- Holds a blister pack in front of a fixed plate while a pin presses tablets out through the foil.
- Datum: middle of the plate's face; y across, z up, x off the plate (mm).
- Pack: 76 x 116 x 0.3, centred, dropped in from above by hand. Pockets at y ±9.5 and ±28.5, z 0, ±25 and ±50; tablets 11 x 4.
- The pin pushes with 80 N and leaves the tablet's trailing face at x 1.3. On its way back it drags at the film.
- The plate has a window per row. Its sill starts 8.5 below the pockets' centres and falls at 41°; 9.2 of solid bar follows.
- Plate holes: M3 clearance at (±37, -62.3) and (0, 62.5); 2.4 at (-9.5, -69.5) and (-5.5, 62.5).
- Moving parts pass at x 8.5, at x 6.6 from y +41.5 to +50, and at x 4.7 from there to the plate's edge at +55.
- One per press, 20 a year.

Hooks, sloping outlets and pegs in one piece suit powder printing in PA12; twenty a year pay for no mould.

The sheet is 5 mm thick and lies on the plate's bars. Each pocket gets a 12.8 mm outlet, which leaves 0.9 round the tablet for torn foil. The last 1.5 mm of its floor falls at 41°. The pin leaves the tablet's trailing face at x 1.3, past the level part of the floor, so the tablet slides on over the sill.

Three hooks a side, with 0.9 slots for the 0.3 sheet, hold the pack when the pin drags at it. Their mouths flare to catch it from above and reach x 8.2, under the passing parts. The pack's lower edge stands in a rebate of a rail 6.2 thick.

The -y edge is thinned from behind, with ribs left standing on the bars to carry the load. Two pegs locate the piece, and three M3 inserts hold it.

CAD program (build123d, mm):

```python
"""Pack support. The sheet that the pack lies on, with an outlet behind each pocket, and the rail that it stands on.

The origin is the brief's datum, but here x runs across, y up and z off the plate: the brief's y, z and x. The near edge is at -x.
"""

import math
from build123d import *

WINDOW_H = 14.5
SILL_ANGLE = 41  # the sills fall outward, too steeply for a tablet to lie on
M3_INSERT = 4
INSERT_DEPTH = 4.2  # blind holes, from the face on the plate
LEAD_IN = 0.3
PEG_D = 2.2  # the piece stands in the plate on pegs
PEG_L = 2.5
ROWS = 5
COLUMNS = 4
ROW_PITCH = 25
COLUMN_PITCH = 19
PACK_W = 76  # with a margin for the hooks
PACK_H = 116
PACK_PLAY = 0.4
SUPPORT_T = 5  # behind the pack
SUPPORT_W = 80  # 5 of rim beside the outlets and 3.5 over them
SUPPORT_TOP = 59.5
SUPPORT_EDGE = 1
SUPPORT_RELIEF = 24  # the near edge is thinned over this width, between its ribs
RIB_SPAN = (-11.5, -6)  # a rib under each near outlet and one over the last stand on the plate's bars: 17 MPa at 80 N
OUTLET_D = 12.8  # room for the tablet, the torn foil and the pack's play
OUTLET_DROP = 0.4
OUTLET_SLOPE = 1.5  # the last of its floor falls as the sill does; the stroke takes the whole tablet that far
HOOK_TOPS = (-53, -6, 44)  # three hooks a side keep the pack flat and strip it off the pin
HOOK_SPAN = (36, 41)  # from the middle
HOOK_H = 5.5
HOOK_T = 0.9
HOOK_SLOT = 0.9
HOOK_FLARE = (1.8, 1.4, 3.5)  # sideways, forward, length
LUG = (-8, 4, 66)  # for the top screw: from, to and top
RAIL_L = 90
RAIL_T = 6.2
RAIL_H = 9.8
RAIL_TOP = -56
TAB_W = 11.5
TAB_T = 1.3
TAB_L = 7.7
SUPPORT_SCREWS = [(-37, -62.3), (37, -62.3), (0, 62.5)]
SUPPORT_PEGS = [(-COLUMN_PITCH / 2, -69.5), (-5.5, 62.5)]
TOP_ROW_Z = (ROWS - 1) / 2 * ROW_PITCH
LOW = (Align.CENTER, Align.CENTER, Align.MIN)
POCKETS = [((column - (COLUMNS - 1) / 2) * COLUMN_PITCH, (row - (ROWS - 1) / 2) * ROW_PITCH) for row in range(ROWS) for column in range(COLUMNS)]


def polar(radius, degrees):
    return radius * math.cos(math.radians(degrees)), radius * math.sin(math.radians(degrees))


def block(xs, ys, zs):
    """A box between two values on each axis."""
    return Solid.make_box(*(b - a for a, b in (xs, ys, zs)), Plane(origin=(xs[0], ys[0], zs[0])))


def turned(profile):
    """The solid of a (radius, height) outline about Z."""
    with BuildPart() as part:
        with BuildSketch(Plane.XZ):
            Polygon(*profile, align=None)
        revolve(axis=Axis.Z)
    return part.part


def locating_peg(way):
    """Stands on z = 0 and points that way along z."""
    radius = PEG_D / 2
    return turned([(0, 0), (radius, 0), (radius, way * (PEG_L - LEAD_IN)), (radius - LEAD_IN, way * PEG_L), (0, way * PEG_L)])


def pack_hook():
    """The far one of a pair, with its mouth at y = 0, flared forward and sideways."""
    aside, forward, length = HOOK_FLARE
    face, lip, edge = SUPPORT_T, SUPPORT_T + HOOK_SLOT, PACK_W / 2 + PACK_PLAY
    with BuildPart() as hook:
        with BuildSketch(Plane.YZ.offset(HOOK_SPAN[0])):
            Polygon((-HOOK_H, face - SUPPORT_EDGE), (0, face - SUPPORT_EDGE), (0, lip + forward + HOOK_T), (-length, lip + HOOK_T), (-HOOK_H, lip + HOOK_T), align=None)
        extrude(amount=HOOK_SPAN[1] - HOOK_SPAN[0])
        for depth, width, height in ((0, edge + aside, HOOK_SLOT + forward), (length, edge, HOOK_SLOT), (HOOK_H, edge, HOOK_SLOT)):
            with BuildSketch(Plane.XZ.offset(depth)):
                with Locations((0, face)):
                    Rectangle(width, height, align=(Align.MIN, Align.MIN))
        loft(ruled=True, mode=Mode.SUBTRACT)
    return hook.part


near, bottom = -SUPPORT_W / 2, RAIL_TOP - RAIL_H
with BuildPart() as support:
    add(block((near, -near), (RAIL_TOP, SUPPORT_TOP), (0, SUPPORT_T)))
    with BuildSketch(Plane.XZ.offset(-RAIL_TOP)):
        Polygon((near, 0), (near + SUPPORT_RELIEF, 0), (near, SUPPORT_T - SUPPORT_EDGE), align=None)
    extrude(amount=RAIL_TOP - TOP_ROW_Z - WINDOW_H / 2, mode=Mode.SUBTRACT)
    with GridLocations(0, ROW_PITCH, 1, ROWS):
        add(block((near, near + SUPPORT_RELIEF), RIB_SPAN, (0, SUPPORT_T)))
    add(block(LUG[:2], (SUPPORT_TOP, LUG[2]), (0, SUPPORT_T)))
    hook = pack_hook()
    with Locations(*[(0, top) for top in HOOK_TOPS]):
        add([hook, hook.mirror(Plane.YZ)])
    add(block((-RAIL_L / 2, RAIL_L / 2), (bottom, RAIL_TOP), (0, RAIL_T)))
    with Locations((0, bottom, 0)), GridLocations(COLUMN_PITCH, 0, COLUMNS, 1):
        Box(TAB_W, TAB_L, TAB_T, align=(Align.CENTER, Align.MAX, Align.MIN))
    for half, front in ((PACK_W / 2 + PACK_PLAY, SUPPORT_T + HOOK_SLOT), (HOOK_SPAN[0], RAIL_T)):  # the pack stands in a rebate of the rail
        add(block((-half, half), (-PACK_H / 2, RAIL_TOP), (SUPPORT_T, front)), mode=Mode.SUBTRACT)
    with Locations((0, -OUTLET_DROP)), Locations(*POCKETS):
        Hole(OUTLET_D / 2)
    with BuildSketch(Plane.XY.offset(OUTLET_SLOPE)):
        with Locations((0, -OUTLET_DROP)), Locations(*POCKETS):
            Circle(OUTLET_D / 2)
    extrude(amount=SUPPORT_T, dir=(0, *polar(-1, 90 - SILL_ANGLE)), mode=Mode.SUBTRACT)
    with Locations(*SUPPORT_SCREWS):
        Cylinder(M3_INSERT / 2, INSERT_DEPTH, align=LOW, mode=Mode.SUBTRACT)
    with Locations(*SUPPORT_PEGS):
        add(locating_peg(-1))

result = support.part
```
